Two copper feet carry 1.5 kA into and out of a small induction coil, and a piece is wanted to fill the 1.5 mm between them, keep their 40 V apart and hold them side by side while the coil is handled. Each foot is 16 mm high and 4 mm thick with 0.5 mm chamfers; measured from the lower edge and the rear face, that rear face must seat on a flat copper pad, and a clamp bar presses across both front faces from 8 mm up, while below that height the space in front is free. Each foot must still be able to settle on its own pad, the place is hot and sometimes splashed, and 150 coils a year are built.

The thickness is settled by the gap, less the glue. A piece that took up the whole 1.5 mm would leave the glue no room; this one is 1 mm thick, which leaves 0.25 mm for glue on each side. Phenolic laminate insulates, stands the warmth near the feet and is milled flat in one set-up. An elastic glue bonds it to both feet, so with that layer each can still settle on its own pad.

Between the feet it is 16 mm high but only 3 mm deep, 0.5 mm short of both faces. It therefore never touches the pad or the bar, and copper meets copper.

Below the bar, up to 7 mm from the lower edge, a tongue runs 6 mm forward of the feet. It lengthens the path that dirt or a splash would have to bridge between the poles. The tongue's front corners are rounded by 3 mm, and the inner corner by 1.2 mm for the cutter.

The model, in OpenSCAD:

```openscad
// Foot insulator, drawn lying flat: x runs to the rear, y up, z across the gap.
//
// The feet's rear face is at x = 1 and their lower edge at y = -5.

$fn = 96;

POLE_GAP = 1.5;
GLUE_T = 0.25;  // elastic glue, on each side
PLATE_T = 8;
PAD_X = 1;
PAD_Z = [-5, 11];
FOOT_T = 4;
FOOT_CHAMFER = 0.5;
STOP_Z = 2;
FOOT_X = PAD_X - FOOT_T;

back = PAD_X - FOOT_CHAMFER;
front = FOOT_X + FOOT_CHAMFER;
end_r = 3;
inner_r = 1.2;

module profile() {
    // upright strip between the feet
    translate([front, PAD_Z[0]])
        square([back - front, PAD_Z[1] - PAD_Z[0]]);

    // lower arm, rounded at its free end
    hull() {
        for (y = [PAD_Z[0] + end_r, STOP_Z - end_r])
            translate([-PLATE_T - 1 + end_r, y])
                circle(r = end_r);
        translate([front, PAD_Z[0]])
            square([back - front, STOP_Z - PAD_Z[0]]);
    }
}

module insulator() {
    translate([0, 0, GLUE_T])
        linear_extrude(POLE_GAP - 2 * GLUE_T)
            // round the inner corner
            offset(r = -inner_r)
                offset(delta = inner_r)
                    profile();
}

insulator();
```
